This is the body of a single-use 50 ml sample tube. Heights are from its outside tip, z = 0.

It sits in a 70° conical seat and must pass 29.8 mm holes up to z = 102. A screw cap's flat ceiling stops on the rim at z = 113; its skirt ends at z = 102.5. The cap's thread is right-hand, one start, 3 mm pitch, with 35° flanks: 1.25 mm wide at 30.45 mm diameter, crest at 29.9 mm, root at 31.3 mm. Its upward load flank starts at z = 104.5, 0°, and runs 1.5 turns. A sealing bead 28.02 mm across at z = 109.5 needs 0.35 mm of squeeze.

It spins at 1000 x g with 50 ml at 1.2 g/ml. Pellets must show, levels read within 2 ml from 5 to 50 ml, and 5 ml of air remain. It is irradiated, then used from -20 to 60 °C. We need 10 million a year.

Seeing a pellet after irradiation calls for a glass-clear, cheap resin, so I injection mould it in medical polystyrene from the tip.

The barrel is 29.3 mm at the top and tapers 0.5° a side to leave the mould. The seat backs the cone, so the shoulder is the worst place: 85 mm of liquid gives 1.00 MPa, and a 1.15 mm wall holds the hoop stress to 11.1 MPa. Higher up the pressure falls, so the wall thins to 0.9 mm and saves resin. A 3 mm blend inside the shoulder eases bending.

The bore is 27.67 mm at the bead, which gives the squeeze, and a 0.5 mm lead-in guides the bead in. The neck carries two turns of thread, 0.7 mm high, with crests 0.15 mm clear of the cap's root.

Nineteen grooves mark the true fill heights. They are 0.05 mm deep, less than the barrel shrinks once the core pin is drawn, so it clears the cavity. The brim holds 57 ml.

CAD program (build123d, mm):

```python
"""Tube."""

from math import pi, radians, tan
from build123d import *

LENGTH = 115  # tube 50
DRAFT = tan(radians(0.5))
BARREL_R = 29.3 / 2  # tube 50, for holes of 29.8 to 31
CONE_H, CONE_ANGLE = 16, 35  # for the 70 degree seat of tube 50, whose nominal cone is 15 high
CONE_WALL, TOP_WALL = 1.15, 0.9  # the barrel thickens toward the cone, where the pressure of spinning is highest
FLOOR, TIP_EDGE, FLOOR_BLEND = 1.5, 1, 0.5
KNEE_BLEND = 3  # inside, between barrel and cone
NECK_Z, NECK_R = 102, 29.6 / 2
MOUTH_LEAD = 0.5
MARKS_ML = [5 + 2.5 * i for i in range(19)]
TICK_AT, TICK_LONG, TICK_SHORT = 45, 48, 21  # degrees round the barrel
TICK_R, TICK_DEPTH = 0.2, 0.05  # round-bottomed, and shallower than the 0.07 by which the barrel shrinks off its cavity
CAP_TOP = 2
PITCH = 3
NECK_TURNS = 2
THREAD_H, THREAD_PLAY, CREST_R, ROOT_SINK = 0.7, 0.15, 0.25, 0.3
FLANK, BACKLASH = 35, 0.5  # degrees from radial, a ramp on which the cap strips off its core; mm along the axis
THREAD_START, RUN_OUT = 2.5, 15  # mm below the rim; degrees in which each end fades
WELL_R = 1.5
WELL_H = 0.3
RIM_Z = LENGTH - CAP_TOP
THREAD_END = THREAD_START + NECK_TURNS * PITCH
PITCH_R = NECK_R + (THREAD_H + THREAD_PLAY) / 2
CONE = tan(radians(CONE_ANGLE))
KNEE_Z = CONE_H + CONE_WALL * tan(radians(CONE_ANGLE / 2))  # where the bore meets the inner cone
BORE_DRAFT = DRAFT + (CONE_WALL - TOP_WALL) / (NECK_Z - KNEE_Z)


def outer_r(z):
    return BARREL_R - (NECK_Z - z) * DRAFT


def bore_r(z):
    return BARREL_R - TOP_WALL - (NECK_Z - z) * BORE_DRAFT


TIP_R = outer_r(CONE_H) - CONE_H * CONE
FLOOR_R = bore_r(KNEE_Z) - (KNEE_Z - FLOOR) * CONE
MOUTH_R = bore_r(RIM_Z - MOUTH_LEAD) + MOUTH_LEAD / 2


def level(ml):
    """Height to which so many millilitres fill the tube."""
    knee_r = bore_r(KNEE_Z)
    in_cone = pi * (knee_r**3 - FLOOR_R**3) / (3 * CONE)
    r = (knee_r**3 + 3 * BORE_DRAFT * (1000 * ml - in_cone) / pi) ** (1 / 3)
    return KNEE_Z + (r - knee_r) / BORE_DRAFT


def gate_well(z, inward):
    """Half section of the gate's dish in the face at z, from the axis outward."""
    floor = z + inward * WELL_H
    return [(0, floor), (WELL_R / 2, floor), (WELL_R, z)]


def corners(section, z):
    """Corners of a half section at height z, outside the gate."""
    return section.vertices().filter_by(lambda v: abs(v.Y - z) < 1e-3 and v.X > WELL_R + WELL_H)


def tooth(size):
    """Section of the thread, pointing to +x; its load flank passes through the origin."""
    root, width = (THREAD_H + THREAD_PLAY) / 2 + ROOT_SINK, (PITCH - BACKLASH) / 2
    base, height = width + 2 * root * tan(radians(FLANK)), ROOT_SINK + THREAD_H
    with BuildSketch() as section:
        with Locations((size * height / 2 - root, width / 2)):
            Trapezoid(size * base, size * height, 90 - FLANK, rotation=-90)
        fillet(section.vertices().group_by(Axis.X)[-1], size * CREST_R)
    return section.face()


def thread(z, turns, inside):
    """The ridge on the neck or inside the cap, rising from z. The two bear on their load flanks when the cap is shut."""
    def station(angle):
        return Pos(Z=z + PITCH * angle / 360) * Rot(Z=angle) * Pos(X=PITCH_R) * Rot(90, 0, 180 * inside)

    with BuildPart() as ridge:
        for start in range(0, round(360 * turns), 180):
            helix = Edge.make_helix(PITCH, PITCH / 2, PITCH_R, center=(0, 0, z + PITCH * start / 360))
            sweep(station(start) * tooth(1), Rot(Z=start) * helix, is_frenet=True)
        for end, run in ((0, -RUN_OUT), (360 * turns, RUN_OUT)):
            loft([station(end) * tooth(1), station(end + run) * tooth(0.2)], ruled=True)
    return ridge.part


def tick(ml):
    """The groove of one mark, round at both ends: a long one every 5 ml and a short one between."""
    arc, z = TICK_SHORT if ml % 5 else TICK_LONG, level(ml)
    r, start = outer_r(z) + TICK_R - TICK_DEPTH, TICK_AT - arc / 2
    with BuildPart() as groove:
        with BuildSketch(Plane.XZ.rotated((0, 0, start))):
            with Locations((r, z)):
                Circle(TICK_R)
        revolve(axis=Axis.Z, revolution_arc=arc)
        fillet(groove.faces().filter_by(GeomType.PLANE).edges(), 0.8 * TICK_R)
    return groove.part


lead_z = RIM_Z - MOUTH_LEAD
with BuildPart() as tube:
    with BuildSketch(Plane.XZ) as section:
        Polygon(
            *gate_well(0, 1), (TIP_R, 0), (outer_r(CONE_H), CONE_H),  # tip and cone
            (BARREL_R, NECK_Z), (NECK_R, NECK_Z), (NECK_R, RIM_Z),  # barrel, step and neck
            (MOUTH_R, RIM_Z), (bore_r(lead_z), lead_z),  # rim and lead-in
            (bore_r(KNEE_Z), KNEE_Z), (FLOOR_R, FLOOR), (0, FLOOR),  # inside
            align=None,
        )
        fillet(corners(section, 0), TIP_EDGE)
        fillet(corners(section, FLOOR), FLOOR_BLEND)
        fillet(corners(section, KNEE_Z), KNEE_BLEND)
    revolve(axis=Axis.Z)
    add(thread(RIM_Z - THREAD_END, NECK_TURNS, inside=False))
    add([tick(ml) for ml in MARKS_ML], mode=Mode.SUBTRACT)

result = tube.part
```
